An open tray holds two AA cells side by side, head to tail, in a shaking toy. Datum: the middle of its underside, x along the cells.

- Cells: up to 14.5 mm across and 50.5 mm long; plus pip at least 1 mm high. Fitted and removed by hand.
- Contacts: 3 mm rivets at both ends, at y = ±7.8, z = 8.35. Each clamps 1.7 mm, including a 0.3 mm strip. The plus heads are at −x, y = +7.8 and at +x, y = −7.8; the strips lie outside the −x wall and inside the +x wall.
- Contact stack in each bay: plus head 1.3 mm, spring rivet 2.0, strip 0.3, and a spring 4.3 mm long on a 50.3 mm cell. The springs push with up to 6.5 N.
- A 1 mm switch blade pivots at the +x end, y = +7.8, 0.3 mm off the wall, and must swing out over the side.
- Neighbours: 8 mm legs pass at (22.5, 21.7), (−35.2, 18.7) and (−3.8, −29.8) at cell height.
- Fixing: adhesive pads under both ends.
- 50,000 a year.

Snap clips, thin walls and this volume call for moulded ABS. The tray is 61 × 33 × 14 mm and passes the nearest leg by about 1 mm.

The rivets fix the end walls at 1.4 mm, and the contact stack sets them 58.2 mm apart. Two springs load each wall with 13 N, 7.15 mm above the floor, which gives about 8 MPa at its foot.

Four clips hold the cells against fins between the bays. The gap is 13.35 mm, so a thin cell still bends them. Openings through the floor under the clips let the mould form them without side cores; only the end faces need slides.

Beside each plus contact, a 40° ramp pushes the cell back on its spring as it goes down. It stands 0.2 mm clear of a seated cell with the shortest pip.

Away from the clips the sides are only 7 mm high, so the blade can swing out over one. A rib on the end wall backs the blade when it is shut.

The model, in CadQuery:

```python
"""Holder tray."""

import cadquery as cq
from math import atan2, cos, radians, sin, tan

DRAFT, INSIDE_R = 1, 0.4  # draft of the long sides, and radius along the floor's inside edges
TRAY_L, TRAY_W, TRAY_H, TRAY_CORNER_R = 61, 33, 14, 3.5
WALL, FLOOR, SIDE_H = 1.4, 1.2, 7
END_DRAFT, SHUT_OFF = 0.5, 3
CELL_D = 14.3
CELL_PIP_LEAST = 1  # of IEC 60086
CELL_PITCH, BAY_D = 15.6, 14.6
CLIP_X, CLIP_L, CLIP_FLANK, CLIP_CORNER_R = 13, 13, 12, 2
CLIP_BARB, CLIP_TIP, CLIP_CURL, WINDOW_W = 1.1, 0.9, 1, 3
FIN_L, FIN_T, FIN_H = 8, 1.2, 12  # between the cells, opposite each pair of clips, so that a cell can't roll past them
RAMP_Y, RAMP_T, RAMP_TOP, RAMP_ANGLE, RAMP_PLAY = 13, 1.2, 13.9, 40, 0.2  # a ramp beside each plus contact pushes the cell back on its spring as it goes down
SIGHT_D, SIGHT_ZS = 1.4, (7.6, 11.4)  # small holes in the middle of each end wall
FLOOR_HOLE_D, FLOOR_HOLE_X, FLOOR_HOLE_PITCH = 2, -6, 4
BACKING_Y, BACKING_W = 1.9, 1.6  # rib on the +x end wall that backs the shut switch blade
STRIP = 0.3  # the strip that each rivet clamps
RIVET_HOLE = 3.1
BUTTON_H = 1.3


def slope(angle):
    return tan(radians(angle))


CELL_Y, CELL_Z = CELL_PITCH / 2, FLOOR + CELL_D / 2
END_X = TRAY_L / 2 - WALL  # inner face of an end wall, at the cells' height
SIDE_Y = TRAY_W / 2 - WALL
CLIP_NOSE_Y = CELL_Y + CELL_D / 2 - CLIP_BARB
CLIP_NOSE_Z = CELL_Z + ((BAY_D / 2) ** 2 - (CLIP_NOSE_Y - CELL_Y) ** 2) ** 0.5


def end_wall_x(z):
    """The drafted inner face of an end wall at height z."""
    return END_X + (z - CELL_Z) * slope(END_DRAFT)


def trapezoid(plane, width, height, draft, origin=(0, 0, 0)):
    """An upright trapezoid, with the middle of its base at the origin."""
    top = width / 2 - height * slope(draft)
    return (
        cq.Workplane(plane, origin=origin)
        .polyline([(-width / 2, 0), (width / 2, 0), (top, height), (-top, height)])
        .close()
    )


def clip_windows():
    """The room under the four clips, open through the floor so that the mould draws."""
    bay_y = CELL_Y + BAY_D / 2
    mid_angle = atan2(CLIP_NOSE_Z - CELL_Z, CLIP_NOSE_Y - CELL_Y) / 2
    side_view = (
        trapezoid("XZ", CLIP_L + 2 * SIDE_H * slope(SHUT_OFF), TRAY_H, SHUT_OFF, origin=(CLIP_X, 0, 0))
        .extrude(TRAY_W / 2, both=True)
        .mirror("YZ", union=True)
    )
    return (
        cq.Workplane("YZ")
        .moveTo(CLIP_NOSE_Y, CLIP_NOSE_Z)
        .lineTo(bay_y - WINDOW_W + CLIP_NOSE_Z * slope(SHUT_OFF), CLIP_NOSE_Z)
        .lineTo(bay_y - WINDOW_W, 0)
        .lineTo(bay_y + CELL_Z * slope(DRAFT), 0)
        .lineTo(bay_y, CELL_Z)
        .threePointArc(
            (CELL_Y + BAY_D / 2 * cos(mid_angle), CELL_Z + BAY_D / 2 * sin(mid_angle)),
            (CLIP_NOSE_Y, CLIP_NOSE_Z),
        )
        .close()
        .extrude(TRAY_L / 2, both=True)
        .mirror("XZ", union=True)
        .intersect(side_view)
    )


def cell_ramp(contact_h):
    """The ramp for a plus contact that stands so far off the end wall. The cell's shoulder slides down it, and stands clear once the pip is on the contact."""
    rise = contact_h + CELL_PIP_LEAST - RAMP_PLAY
    knee_z, back_x = RAMP_TOP - rise / slope(RAMP_ANGLE), END_X + WALL / 2
    return (
        cq.Workplane("XZ")
        .polyline([(end_wall_x(0) - rise, 0), (back_x, 0), (back_x, RAMP_TOP), (end_wall_x(RAMP_TOP), RAMP_TOP), (end_wall_x(knee_z) - rise, knee_z)])
        .close()
        .extrude(TRAY_W / 2)
        .intersect(trapezoid("YZ", RAMP_T, TRAY_H, END_DRAFT, origin=(0, -RAMP_Y, 0)).extrude(TRAY_L / 2, both=True))
    )


windows = clip_windows()
ramps = [cell_ramp(BUTTON_H + STRIP), cell_ramp(BUTTON_H).rotate((0, 0, 0), (0, 0, 1), 180)]

tip_y = TRAY_W / 2 - CLIP_CURL
clip_sides = (
    trapezoid("XZ", CLIP_L, TRAY_H - SIDE_H, CLIP_FLANK, origin=(CLIP_X, 0, SIDE_H))
    .extrude(TRAY_W / 2, both=True)
    .edges("|Y and >Z")
    .fillet(CLIP_CORNER_R)
    .mirror("YZ", union=True)
)
clips = (
    cq.Workplane("YZ")
    .moveTo(tip_y, TRAY_H)
    .lineTo(tip_y - CLIP_TIP, TRAY_H)
    .lineTo(CLIP_NOSE_Y, CLIP_NOSE_Z)
    .lineTo(CLIP_NOSE_Y, 0)
    .lineTo(TRAY_W / 2, 0)
    .lineTo(TRAY_W / 2 - CELL_Z * slope(DRAFT), CELL_Z)
    .tangentArcPoint((tip_y, TRAY_H), relative=False)
    .close()
    .extrude(TRAY_L / 2, both=True)
    .mirror("XZ", union=True)
    .intersect(clip_sides)
)

fin_sides = (
    trapezoid("XZ", FIN_L, FIN_H, SHUT_OFF, origin=(CLIP_X, 0, 0))
    .extrude(FIN_T, both=True)
    .edges("|Y and >Z")
    .fillet(CLIP_CORNER_R)
    .mirror("YZ", union=True)
)
fins = trapezoid("YZ", FIN_T, FIN_H, END_DRAFT).extrude(TRAY_L / 2, both=True).intersect(fin_sides)

# the bays
bays = (
    cq.Workplane("XY", origin=(0, 0, FLOOR))
    .rect(2 * end_wall_x(FLOOR), 2 * (SIDE_Y + (FLOOR - SIDE_H) * slope(DRAFT)))
    .workplane(offset=SIDE_H - FLOOR)
    .rect(2 * end_wall_x(SIDE_H), 2 * SIDE_Y)
    .loft(combine=True)
)
# all that lies between the end walls, above the low sides
above_sides = (
    cq.Workplane("XZ")
    .polyline([(-end_wall_x(SIDE_H), SIDE_H), (end_wall_x(SIDE_H), SIDE_H), (end_wall_x(TRAY_H), TRAY_H), (-end_wall_x(TRAY_H), TRAY_H)])
    .close()
    .extrude(TRAY_W / 2, both=True)
)
backing = (
    cq.Workplane("XZ", origin=(0, BACKING_Y, 0))
    .polyline([(end_wall_x(0) - STRIP, 0), (END_X + WALL / 2, 0), (END_X + WALL / 2, TRAY_H), (END_X + STRIP, TRAY_H),
               (end_wall_x(TRAY_H - WALL) - STRIP, TRAY_H - WALL)])
    .close()
    .extrude(BACKING_W / 2, both=True)
)

tray = (
    trapezoid("YZ", TRAY_W, TRAY_H, DRAFT)
    .extrude(TRAY_L / 2, both=True)
    .edges("|X and >Z")
    .fillet(TRAY_CORNER_R)
    .cut(bays)
    .cut(above_sides)
    .union(fins)
    .union(ramps[0])
    .union(ramps[1])
    .edges(cq.selectors.BoxSelector((-TRAY_L, -TRAY_W, FLOOR - 0.01), (TRAY_L, TRAY_W, FLOOR + 0.01)))
    .fillet(INSIDE_R)
    .union(clips)
    .cut(windows)
    .union(backing)
)
for end_x in (-TRAY_L / 2, TRAY_L / 2):
    tray = tray.cut(
        cq.Workplane("YZ", origin=(end_x, 0, 0))
        .pushPoints([(-CELL_Y, CELL_Z), (CELL_Y, CELL_Z)])
        .circle(RIVET_HOLE / 2)
        .pushPoints([(0, z) for z in SIGHT_ZS])
        .circle(SIGHT_D / 2)
        .extrude(2 * WALL, both=True)
    )
tray = tray.cut(
    cq.Workplane("XY")
    .pushPoints([(FLOOR_HOLE_X, -FLOOR_HOLE_PITCH / 2), (FLOOR_HOLE_X, FLOOR_HOLE_PITCH / 2)])
    .circle(FLOOR_HOLE_D / 2)
    .extrude(FLOOR)
)

result = tray
```
